Four pivot pins in a robot's linkage are pressed into lugs, and each needs something behind the lug to draw it home and keep it there. The lug is 46 mm thick with a 45 mm bore. The pin's shank ends 4 mm inside the lug's rear face and has an M10 thread, 22 mm deep, in its end. On two of the lugs that rear face is as cast, and on one it lies in a 66 mm round recess. Allow for a pull of 20 kN from the screw. Watch the room at the wrist: at the end of its travel an arm swings past, 20 mm behind the lug's rear face. Volume is 1,200 a year.

The part bridges a 45 mm bore and is pulled in its middle. A plain disc does this, laser-cut from S235 plate.

At 60 mm diameter it rests on a 7.5 mm wide ring of the lug and drops into the 66 mm recess with 3 mm all round. It is 10 mm thick. Across the weakest diameter, 20 kN bends it with about 92 N m on 720 mm³, some 130 MPa, so it stays flat.

The passing arm leaves 10 mm behind the disc. An ordinary M10 screw head is 10 mm high and would touch it. The 11 mm hole is therefore countersunk to 22.4 mm, and the head lies flush.

The discs are tumbled to break their edges and zinc plated against the damp.

CAD program (build123d, mm):

```python
"""Pin washer."""

from collections import namedtuple
from math import radians, sin, tan
from build123d import *

EDGE_TIP = 0.3
CLEAR = {3: 3.4, 4: 4.5, 5: 5.5, 6: 6.6, 8: 9, 10: 11, 12: 13.5, 16: 17.5, 20: 22}
PIN_WASHER, SUNK_HEAD_D = (60, 10), 22.4  # a rod pin ends short of its lug's cast back, and a washer and an ISO 10642 screw draw it home


def up(z, x=0, y=0):
    return Plane((x, y, z), (1, 0, 0), (0, 0, 1))


def rim(corners):
    """The lines and arcs of a closed figure through corners (x, y) or (x, y, radius)."""
    points, ends = [Vector(c[:2]) for c in corners], []
    for k, (p, corner) in enumerate(zip(points, corners)):
        back, on = (points[k - 1] - p).normalized(), (points[(k + 1) % len(points)] - p).normalized()
        r, half = corner[2] if len(corner) > 2 else 0, radians(back.get_angle(on)) / 2
        ends.append([p + back * r / tan(half), p + (back + on).normalized() * (r / sin(half) - r), p + on * r / tan(half)] if r else [p])
    edges = []
    for here, there in zip(ends, ends[1:] + ends[:1]):
        edges += [Edge.make_three_point_arc(*here)] if len(here) > 1 else []
        edges.append(Edge.make_line(here[-1], there[0]))
    return edges


def outline(corners):
    face = Face(Wire(rim(corners)))
    return face if face.normal_at().Z > 0 else -face


def oval(centre, length, width, slant):
    with BuildSketch() as flat:
        with Locations(centre):
            SlotOverall(length, width, rotation=slant)
    return flat.face()


def turned(profile, plane=Plane.XY, mode=Mode.ADD):
    """Revolves a half section of (radius, z) corners about the plane's normal."""
    section = Plane(plane.origin, plane.x_dir, -plane.y_dir) * outline(profile)
    revolve(section, Axis(plane.origin, plane.z_dir), mode=mode)


def disc(d, z0, z1, bore=0, plane=Plane.XY, mode=Mode.ADD):
    turned([(bore / 2, z0), (d / 2, z0), (d / 2, z1), (bore / 2, z1)], plane, mode)


Cut = namedtuple("Cut", "kind name plane d depth spots cored lead pitch edges", defaults=([(0, 0)], 0, 0, 0, ()))


def drilled(name, plane, d, depth, spots=((0, 0),)):
    return Cut("drill", name, plane, d, depth, spots)


def pilot_hole(cut):
    """Diameter and full depth of the drill that goes before a tap or reamer."""
    if cut.kind == "tap":
        return cut.d - cut.pitch, cut.depth + 3 * cut.pitch
    return cut.d - 0.3 * (cut.kind == "ream"), cut.depth


def cut_shape(cut):
    """The metal that one feature takes away, about its own origin."""
    r, depth, lead = cut.d / 2, cut.depth, cut.lead
    with BuildPart() as tool:
        if cut.kind == "face":
            disc(cut.d, 0, depth + 2)
        elif cut.kind == "groove":
            disc(cut.d, -depth, 1, cut.cored)
        elif cut.kind in ("plane", "slot"):
            a, b = map(Vector, cut.spots)
            shape = oval((a + b) / 2, (b - a).length + cut.d, cut.d, (b - a).get_signed_angle(Vector(1, 0)))
            extrude(shape if cut.kind == "plane" else up(-depth) * shape, depth + 2)
        elif cut.kind == "edge":
            start, way = cut.edges[0] @ 0, cut.edges[0] % 0
            sweep(Plane(start, way.cross(Vector(0, 0, 1)), -way) * outline([(-lead - 2, 2), (EDGE_TIP, -depth), (EDGE_TIP, 2)]), Wire(cut.edges))
            for edge, t in () if Wire(cut.edges).is_closed else ((cut.edges[0], 0), (cut.edges[-1], 1)):  # the cutter's run-out
                turned([(0, -depth), (depth + 1, 1), (0, 1)], Plane(edge @ t + (edge % t).cross(Vector(0, 0, 1)) * EDGE_TIP))
        elif cut.kind == "spigot":
            turned([(r - lead - 1, 1), (r, -lead), (r, -depth), (cut.cored / 2, -depth), (cut.cored / 2, 1)])
        else:
            mouth = [(0, 1), (r + lead, 1), (r + lead, 0), (r, -lead)] if lead else [(0, 1), (r, 1)]
            d, deep = pilot_hole(cut)
            step = [(d / 2, -depth), (d / 2, -deep)] if deep > depth else []
            point = 0 if cut.kind in ("bore", "sink") or d > 25 else d / 2 * tan(radians(20 if cut.kind == "tap" else 31))
            turned([*mouth, (r, -depth), *step, (0, -deep - point)])
    return tool.part


def machine(cuts):
    """Takes the listed features out of the part that is being built."""
    tools = []
    for cut in cuts:
        shape, spots = cut_shape(cut), [(0, 0)] if cut.kind in ("plane", "slot") else cut.spots
        tools += [cut.plane * Pos(*spot) * shape for spot in spots]
    add(tools, mode=Mode.SUBTRACT)


PIN_WASHER_CUTS = [drilled("screw", up(PIN_WASHER[1]), CLEAR[10], PIN_WASHER[1] + 1)._replace(lead=(SUNK_HEAD_D - CLEAR[10]) / 2)]


def pin_washer_blank():
    return Face(Wire.make_circle(PIN_WASHER[0] / 2))


blank = pin_washer_blank()
thickness = PIN_WASHER[1]
cuts = PIN_WASHER_CUTS

with BuildPart() as part:
    extrude(blank, thickness)
    if cuts:
        machine(cuts)

result = part.part
```
